- Corner upright for the cabinet of a component taping machine. Each cabinet has four and we build 40 a year, so 160 pieces.
- Heights from the floor: the lower rails' top face is at 150 mm, the upper rails' underside at 787 mm.
- The rails are 50 x 50 x 3 mm steel tube, flush with the cabinet's 800 x 550 mm outline. Each lower rail has an 18 mm vent hole under the upright's axis.
- Door edges begin 52.5 mm in from the outline. At the front pair, a 3 mm steel liner must join the upright 50 mm in from the cabinet's side.
- Load: the machine may weigh 270 kg and can rock on two diagonal feet, which stand under the uprights' axes. When staff push it, allow 500 N sideways at the top, shared by four.
- Clean, dry hall.

The rails leave 787 - 150 = 637 mm, so the post is a 637 mm length of 50 x 50 x 3 mm square tube in S235. It is sawn square, welded in, and powder coated with the frame.

With the rails' own section, two of its walls stand directly over the rail's side walls, and equal walls suit the weld. The flat inner faces meet the liner at 50 mm and leave the doors a 2.5 mm gap.

Strength doesn't decide the section. On two feet a post carries 270 x 9.81 / 2 = 1,320 N, which is 2.4 MPa on 551 mm². The push bends it with 500 / 4 N x 637 / 2 mm = 40 N m, or about 5 MPa.

It has no holes: nothing is screwed to it, and the rail's hole lets the air out during welding.

CAD program (build123d, mm):

```python
"""Post, upright along Z. Its origin is at mid-length, 468.5 mm above the floor."""

from build123d import *

FRAME_Z = (100, 837)
SECTION, SECTION_WALL, SECTION_R = 50, 3, 4
OPENING_Z = (FRAME_Z[0] + SECTION, FRAME_Z[1] - SECTION)
ADD, CUT = Mode.ADD, Mode.SUBTRACT


def about(width, middle=0):
    return (middle - width / 2, middle + width / 2)


def mid(span):
    return (span[0] + span[1]) / 2


def extent(span):
    return abs(span[1] - span[0])


def across(axis, span):
    """The sketch plane at the start of a span."""
    return {"X": Plane.YZ.offset(min(span)), "Y": Plane.XZ.offset(-max(span)), "Z": Plane.XY.offset(min(span))}[axis]


def pad(axis, span, u, v, radius, mode=ADD):
    """A rectangle with round corners; with CUT, the tube's inside."""
    with BuildSketch(across(axis, span)) as sketch:
        with Locations((mid(u), mid(v))):
            RectangleRounded(extent(u), extent(v), radius)
    extrude(sketch.sketch, extent(span), mode=mode)


def frame_tube(axis, length):
    inside = SECTION - 2 * SECTION_WALL
    pad(axis, about(length), about(SECTION), about(SECTION), SECTION_R)
    pad(axis, about(length), about(inside), about(inside), SECTION_R - SECTION_WALL, CUT)


with BuildPart() as post:
    frame_tube("Z", extent(OPENING_Z))

result = post.part
```
